A 10 mm wide toothed belt drives the lift of a small robot, and it must not walk off its motor pulley. Design the flange that goes on each end of that pulley. The pulley is aluminium, with teeth 32.2 mm across the tips over a length of 12 mm. Beyond each end of the teeth is a plain seat, 27.07 mm in diameter and 1.5 mm long, followed by an 18 mm hub. The belt's back runs at 35.2 mm diameter. On the motor side, a fixed steel plate lies 3 mm from the end of the teeth. The pulley turns at up to 5,800 rpm in both directions, and the belt is tensioned to about 35 N, so side forces are light. Two per robot, 1,000 a year.

Only light side forces act here, so a plain ring will do, and it can hold itself on the seat. I bore it to 27 mm, which makes it 0.07 mm tight on the 27.07 mm seat; it is pressed on and needs no screws. It is 1.5 mm thick, as long as the seat, and so leaves 1.5 mm to the fixed plate.

The outside is 38 mm, which stands 1.4 mm above the belt's back. Over the outer 2 mm, the face toward the belt slopes away by 0.5 mm, so a belt that wanders is led back instead of catching an edge. The ring is turned from 6061 tube, which leaves little to bore out, and anodised.

CAD program (CadQuery, mm):

```python
"""Lift flange."""

import math
import cadquery as cq

LIFT_TEETH = 21
BELT_PITCH = 5
BELT_CORD = 0.61
FLANGE_T, FLANGE_RISE, FLANGE_SEAT = 1.5, 2.4, 2.5


def tip_r(teeth):
    return teeth * BELT_PITCH / math.tau - BELT_CORD


def flange_bore(teeth):
    return round(2 * (tip_r(teeth) - FLANGE_SEAT))


def turned(profile):
    """Revolves a half section of (radius, z) about an upright axis."""
    return cq.Workplane("XZ").polyline(profile).close().revolve(360, (0, 0, 0), (0, 1, 0))


def pulley_flange_section(teeth):
    bore, r = flange_bore(teeth) / 2, round(tip_r(teeth) + FLANGE_RISE)
    return [(bore, 0), (r - 2, 0), (r, 0.5), (r, FLANGE_T), (bore, FLANGE_T)]


result = turned(pulley_flange_section(LIFT_TEETH))
```
